Design the scrubbing cover for a drive roller of an underwater pool robot. It is tyre and brush at once: it carries the robot, grips wet tile or liner and loosens dirt.

**Neighbours, from the roller's axis**
- A tube of 58 mm diameter, with end flanges of 63 mm that stand 155.6 mm apart. One flange is fitted after the cover.
- Two ribs along the tube, opposite each other, 1.4 mm high and 4 mm wide at the top, to pass on the torque.
- Beside the cover's inner end, a hard ring of 102 mm diameter turns freely on the same axis. It shares the weight once the fins have bent.
- The pool's floor lies 53 mm from the axis; a fixed wall of the robot passes at 57 mm.

**Loads**
- 45 rpm in both directions; 4.3 N m when jammed.
- 67 N standing on the pool's edge, full of water.

**Also**
- Chlorinated water, sun, no marks on liners.
- No glue; a worn cover can be changed.
- 48,000 a year.

Grip and scrubbing both want many soft edges, so the cover is a TPE sleeve with flexible fins, injection moulded in one piece.

The bore is 56.6 mm and stretches by 2.5 % over the 58 mm tube, which holds it without glue. Two grooves fit the tube's ribs. At 4.3 N m each rib presses with about 72 N over 155 mm of length, or 0.33 MPa, which soft TPE bears. The sleeve is 155.2 mm long, so it lies between the flanges with 0.4 mm to spare.

There are 24 rows of five fins. They reach 53 mm from the axis as moulded, slightly more once stretched, and clear the fixed wall by over 3 mm. Each fin thins from 2.2 mm at the root to 1.2 mm at the tip, so its bend spreads along the fin instead of gathering at the root, and it draws out of the mould. Gaps of 2.3 mm let the fins of a row bend one by one.

The fins alone don't carry the 67 N on the pool's edge. In TPE with a modulus of 5 MPa a row buckles at about 13 N, so the three rows that touch hold some 40 N at most. They bend by 2 to 3 mm, until the ring beside the cover meets the ground and takes the rest.

Between the rows stand 15 tapered studs each, 5 mm shorter than the fins. On flat ground the ring keeps them some 2 mm clear. They touch only where a ledge or a fold in the liner bends the fins further.

The mould has four jaws round a core; the fins that lie askew to a jaw's movement flex out.

The part in CadQuery (millimetres):

```python
"""Brush."""

import cadquery as cq

SIDES = (1, -1)
BRUSH_R, BRUSH_IN, BRUSH_OUT, SLEEVE_T, BRUSH_BORE = 53, 15.1, 170.3, 2.6, 56.6
FIN_ROWS, FINS_IN_ROW, FIN_GAP, FIN_ROOT, FIN_TIP = 24, 5, 2.3, 2.2, 1.2
STUDS_IN_FIN, STUD_R, STUD_ROOT_L, STUD_ROOT_W, STUD_TIP = 3, 48, 3.4, 2.8, 2
TUBE_D = 58
KEY_W, KEY_H = 5, 1.4  # two ribs that drive the brush


def tube_keys(play, start, end):
    root, top = TUBE_D / 2 - 1.2, TUBE_D / 2 + KEY_H + play
    keys = cq.Workplane("XY", origin=(0, 0, start))
    for s in SIDES:
        keys = keys.polyline([
            (-KEY_W / 2 - play, s * root),
            (KEY_W / 2 + play, s * root),
            (KEY_W / 2 - 0.5 + play, s * top),
            (0.5 - KEY_W / 2 - play, s * top),
        ]).close()
    return keys.extrude(end - start)


def make_brush():
    """Drawn as moulded: its bore stretches over the tube. z runs along the roller's axis from the robot's middle, so the cover starts at 15.1."""
    length, sleeve = BRUSH_OUT - BRUSH_IN, TUBE_D / 2 + SLEEVE_T
    fin_l, studs = (length + FIN_GAP) / FINS_IN_ROW - FIN_GAP, STUDS_IN_FIN * FINS_IN_ROW

    stud = (
        cq.Workplane("YZ")
        .workplane(offset=sleeve - 0.5)
        .ellipse(STUD_ROOT_W / 2, STUD_ROOT_L / 2)
        .workplane(offset=STUD_R - sleeve + 0.5)
        .circle(STUD_TIP / 2)
        .loft(ruled=True)
        .rotate((0, 0, 0), (0, 0, 1), 180 / FIN_ROWS)
    )
    fin = (
        cq.Workplane("XY")
        .polyline([
            (sleeve - 0.5, -FIN_ROOT / 2),
            (BRUSH_R, -FIN_TIP / 2),
            (BRUSH_R, FIN_TIP / 2),
            (sleeve - 0.5, FIN_ROOT / 2),
        ])
        .close()
        .extrude(fin_l)
    )

    row = [fin.translate((0, 0, BRUSH_IN + k * (fin_l + FIN_GAP))).val() for k in range(FINS_IN_ROW)]
    row += [stud.translate((0, 0, BRUSH_IN + (k + 0.5) * length / studs)).val() for k in range(studs)]
    rows = [
        shape.rotate(cq.Vector(0, 0, 0), cq.Vector(0, 0, 1), k * 360 / FIN_ROWS)
        for k in range(FIN_ROWS)
        for shape in row
    ]

    return (
        cq.Workplane("XY", origin=(0, 0, BRUSH_IN))
        .circle(sleeve)
        .circle(BRUSH_BORE / 2)
        .extrude(length)
        .cut(tube_keys(0.1, BRUSH_IN, BRUSH_OUT))
        .union(cq.Workplane("XY").newObject(rows))
    )


result = make_brush()
```
